- Moves the air in a 60 mm server fan: 9.1 l/s against the server's resistance, at 8,500 rpm, in air up to 50 °C.
- Datum: fan axis and outlet face, z toward the inlet.
- The motor turns clockwise, seen from the inlet.
- Duct bore: 57.2 mm at z 4, widening to 57.8 at z 34. The motor seat ends at z 4, and the inlet face is at z 38.
- It sits on a steel rotor cup, 30 across, from z 10 to its closed top at z 33.3. The top is 0.8 thick and has three 2.25 mm holes on an 8 mm radius.
- It must stay centred on the cup, and be balanced to G6.3 once fitted.
- Flame rating V-0. Volume 200,000 a year, with a tight cost, so a simple mould counts.

Five blades reach from a 34 mm hub to 56 mm across the tips, which leaves 0.65 to 0.9 mm to the duct. Each turns through 60° over its 24 mm height. That is less than its 72° share, so no blade hides another along the axis, and a two-plate mould can draw the wheel without slides. The hub's wall is drafted one way above each blade and the other way below it for the same reason.

With no slip, 144 mm a turn × 142 turns/s × 1,555 mm² gives 32 l/s. The real flow will be well below that and must be tested.

Glass-filled PBT, V-0, keeps its shape in warm air. A short seat inside the hub is 0.08 mm smaller than the cup and centres the wheel. Three 2 mm studs go through the cup's holes and are hot-staked to 3.5 mm heads, so the drive doesn't rest on the press fit.

Eight pockets in the nose, 1.7 mm deep, take balancing putty.

The model, in FreeCAD:

```python
"""Impeller. As set: its studs are hot-staked inside the cup."""

import math
import FreeCAD as App
import Part
from FreeCAD import Vector

HUB_D, HUB_Z, HUB_TOP, HUB_LEAN, HUB_SEAT, HUB_GRIP = 34, 5, 35, 0.7, 3.5, 0.04
NOSE_D, NOSE_TOP = 22.4, 35.8
POCKETS, POCKET_R, POCKET_L, POCKET_W, POCKET_Z = 8, 8.8, 5.6, 2.6, 34.1  # for balancing putty, 0.4 g mm each
STUDS = 3
STUD_R = 8
STUD_D = 2
STUD_HEAD_D = 3.5
STUD_HEAD_H = 1
BLADES = 5
TIP_D = 56
BLADE_SWEEP = -20
BLADE = [(9, 0, 1.4), (15, -13, 2.2), (21, -27, 2.6), (27, -43, 2.5), (33, -60, 1.5)]  # z, angle, width
CUP_D = 30
CUP_T = 0.8
CUP_TOP = 33.3


def polar(radius, angle):
    return radius * math.cos(math.radians(angle)), radius * math.sin(math.radians(angle))


def turned(*points):
    """Revolves an outline of (radius, z) points."""
    outline = [Vector(r, 0, z) for r, z in points]
    face = Part.Face(Part.makePolygon(outline + outline[:1]))
    return face.revolve(Vector(0, 0, 0), Vector(0, 0, 1), 360)


def lofted(sections):
    """Lofts through outlines, each given as its z and its (x, y) points."""
    wires = [Part.makePolygon([Vector(x, y, z) for x, y in points + points[:1]]) for z, points in sections]
    return Part.makeLoft(wires, True, False, False, 8)


def ring(shape, count):
    """Copies of a shape, evenly spaced around the axis."""
    return [shape.rotated(Vector(0, 0, 0), Vector(0, 0, 1), i * 360 / count) for i in range(count)]


def blade_points(angle, across):
    """Root and tip of a line across a blade, shifted sideways by across; both lie beyond hub and tip."""
    return [polar(r, angle + turn + math.degrees(across / r)) for r, turn in ((HUB_D / 2 - 1.4, 0), (TIP_D / 2 + 1.5, BLADE_SWEEP))]


def blade_shadow():
    """The wedge under a blade, from its middle to just past its leading edge."""
    top, lead, width = BLADE[-1]
    return lofted([
        (z, blade_points(lead, -width / 2 - 0.3 - (top - z) / 30) + blade_points(angle, 0)[::-1])
        for z, angle, _ in BLADE
    ])


def balancing_pocket():
    """The pocket on the x axis, its length across the radius."""
    r, s = POCKET_W / 2, (POCKET_L - POCKET_W) / 2
    inner, outer = POCKET_R - r, POCKET_R + r
    a, b = Vector(outer, -s, POCKET_Z), Vector(outer, s, POCKET_Z)
    c, d = Vector(inner, s, POCKET_Z), Vector(inner, -s, POCKET_Z)
    outline = Part.Wire([
        Part.LineSegment(a, b).toShape(),
        Part.Arc(b, Vector(POCKET_R, s + r, POCKET_Z), c).toShape(),
        Part.LineSegment(c, d).toShape(),
        Part.Arc(d, Vector(POCKET_R, -s - r, POCKET_Z), a).toShape(),
    ])
    return Part.Face(outline).extrude(Vector(0, 0, NOSE_TOP - POCKET_Z))


def impeller_wheel():
    """The hub's wall is drafted toward the inlet above each blade, and toward the outlet under it; its seat centres it on the cup."""
    hub, bore, parting = HUB_D / 2, CUP_D / 2, BLADE[0][0]
    blade = lofted([
        (z, blade_points(angle, -width / 2) + blade_points(angle, width / 2)[::-1])
        for z, angle, width in BLADE
    ]).common(Part.makeCylinder(TIP_D / 2, HUB_TOP))
    land = blade_shadow().common(
        turned((0, parting), (hub, parting), (hub + HUB_LEAN, HUB_TOP), (0, HUB_TOP))
    )
    blade = blade.fuse(land).removeSplitter()

    impeller = turned((0, HUB_Z), (hub - 0.1, HUB_Z), (hub, parting), (hub - HUB_LEAN, HUB_TOP), (0, HUB_TOP))
    top_face = max(impeller.Faces, key=lambda face: face.CenterOfMass.z)
    impeller = impeller.makeFillet(1.8, top_face.Edges)
    for placed in ring(blade, BLADES):
        impeller = impeller.fuse(placed)
    impeller = impeller.cut(
        turned((0, HUB_Z), (bore + 0.5, HUB_Z), (bore + 0.1, CUP_TOP - HUB_SEAT - 1), (bore - HUB_GRIP, CUP_TOP - HUB_SEAT),
               (bore - HUB_GRIP, CUP_TOP - 0.8), (bore - 0.8, CUP_TOP), (0, CUP_TOP))
    )
    impeller = impeller.fuse(
        turned((0, HUB_TOP), (NOSE_D / 2 + 0.5, HUB_TOP), (NOSE_D / 2, NOSE_TOP), (0, NOSE_TOP))
    ).removeSplitter()
    return impeller.cut(ring(balancing_pocket(), POCKETS))


stud_places = [Vector(*polar(STUD_R, i * 360 / STUDS), CUP_TOP - CUP_T - STUD_HEAD_H) for i in range(STUDS)]
studs = [Part.makeCylinder(STUD_D / 2, STUD_HEAD_H + CUP_T, place) for place in stud_places]
heads = [Part.makeCylinder(STUD_HEAD_D / 2, STUD_HEAD_H, place) for place in stud_places]

result = impeller_wheel().multiFuse(studs + heads).removeSplitter()
Part.show(result)
```
